Design the upright shaft on which a manipulator's forearm hangs and swings. Heights are from the forearm's mid-plane. The forearm's root is a steel block from -60 to +60 mm with a 91 mm bore, and the shaft must stay fast in it. Above, two tapered roller bearings with 90 mm bores occupy 110 to 133 and 301 to 324 mm. A loose spacer fills the gap below them, and a loose ring reaches to 346 mm. A standard M90x2 locknut, 16 mm high, with a 1.75 mm tab washer sets the bearings. The shaft enters the block from below and is then raised through the lower bearing, which must slide on. It carries 4.6 kN downward and 10 kN m of bending. A 31 mm hose conduit passes down its middle. 100 a year.

Bending decides this part. At the lower bearing 10 kN m acts on a section 90 mm outside and 50 inside, about 65 cm³, which gives some 155 MPa with every full load. 42CrMo4, turned and ground, has the reserve. The 50 mm bore passes the conduit with room to move.

A 104 mm head, 8 thick, carries the forearm from below. Above it the shaft is 91.08 mm, a 0.08 press fit in the block. A 6 mm taper then leads to 89.95 mm, so there is no sharp shoulder where the bending peaks; the loose spacer supports the bearing instead.

Both bearing seats are ground to 89.95, so the cones slide on. Between them the shaft is relieved to 89, with tapered ends, so the lower cone passes freely and less length needs grinding. The top has the M90x2 thread, a 4 mm relief groove and a 10 mm keyway for the washer's tab.

CAD program (build123d, mm):

```python
"""Elbow spindle."""

from collections import namedtuple
from itertools import groupby
from build123d import *

FORE_DROP = 310
ELBOW_BRG = (90, 125, 23, 18)
SLIP = 0.05
SHRINK = 0.08  # mean interference of the spindle in the forearm's block
Lock = namedtuple("Lock", "d pitch outside high washer key deep")  # DIN 981 nut, DIN 5406 washer and their keyway
ELBOW_LOCK = Lock(90, 2, 120, 16, 1.75, 10, 4)
LOCK_RELIEF = 4  # width of the groove between a seat and its locknut's thread
ELBOW_HUB_Z = -216
ELBOW_SEATS = (16, 230)
SEAL_RING_H = 22
FORE = (120, 120, 6, 12)
SPINDLE_Z, SPINDLE_BORE, HUB_ON_FORE = -68, 50, FORE_DROP + ELBOW_HUB_Z
ELBOW_LOCK_Z = HUB_ON_FORE + ELBOW_SEATS[1] + SEAL_RING_H
FORE_SEAT_D = ELBOW_BRG[0] + 1
SPINDLE_HEAD_D = 104
ELBOW_SEAT_D, ELBOW_WAIST_D, ELBOW_WAIST, SEAT_LEAD = ELBOW_BRG[0] - SLIP, ELBOW_BRG[0] - 1, (135, 299), 6
ELBOW_SPINDLE = [(SPINDLE_HEAD_D, -FORE[1] / 2), (FORE_SEAT_D + SHRINK, FORE[1] / 2 - SEAT_LEAD), ((FORE_SEAT_D + SHRINK, ELBOW_SEAT_D), FORE[1] / 2), (ELBOW_SEAT_D, ELBOW_WAIST[0]),
                 ((ELBOW_SEAT_D, ELBOW_WAIST_D), ELBOW_WAIST[0] + SEAT_LEAD), (ELBOW_WAIST_D, ELBOW_WAIST[1] - SEAT_LEAD), ((ELBOW_WAIST_D, ELBOW_SEAT_D), ELBOW_WAIST[1]),
                 (ELBOW_SEAT_D, ELBOW_LOCK_Z - LOCK_RELIEF / 2), (ELBOW_LOCK.d, ELBOW_LOCK_Z + 22)]


def half_section(outside, inside=0, start=0, edge=1):
    """Half of a turned piece, with chamfered outer corners. Steps are (diameter, up to z), with a pair of diameters for a taper; inside may be one plain bore."""
    inside = inside if isinstance(inside, list) else [(inside, outside[-1][1])]
    outer, inner = ([Vector(d / 2, z) for (size, to), begin in zip(steps, [start] + [s[1] for s in steps]) for d, z in zip(size if isinstance(size, tuple) else (size, size), (begin, to))]
                    for steps in (outside, inside))
    loop, points = [at for at, _ in groupby(outer + inner[::-1])], []
    for before, at, after in zip(loop[-1:] + loop, loop, loop[1:] + loop[:1]):
        a, b = at - before, after - at
        size = min(edge, 0.3 * a.length, 0.3 * b.length)
        points += [at - a.normalized() * size, at + b.normalized() * size] if size > 0.05 and at.X and a.normalized().cross(b.normalized()).Z > 0.9 else [at]
    with BuildSketch(Plane.XZ) as half:
        Polygon(*points, align=None)
    return half.sketch


def groove(d, root, start, width):
    revolve(half_section([(max(d, root) + (d > root), start + width)], min(d, root) - (d < root), start, 0), Axis.Z, mode=Mode.SUBTRACT)


def lock_seat(lock, z, end):
    """Thread relief under a locknut that bears at z, and the keyway for its washer's tab."""
    groove(lock.d, lock.d - 1.5 * lock.pitch, z - LOCK_RELIEF, LOCK_RELIEF)
    with BuildSketch(Plane.YZ.offset(lock.d / 2)) as slot:
        SlotCenterPoint((0, end), (0, z - 1), lock.key)
    extrude(slot.sketch, -lock.deep, mode=Mode.SUBTRACT)


with BuildPart() as piece:
    revolve(half_section(ELBOW_SPINDLE, SPINDLE_BORE, SPINDLE_Z, 1.5), Axis.Z)
    lock_seat(ELBOW_LOCK, ELBOW_LOCK_Z, ELBOW_SPINDLE[-1][1])

result = piece.part
```
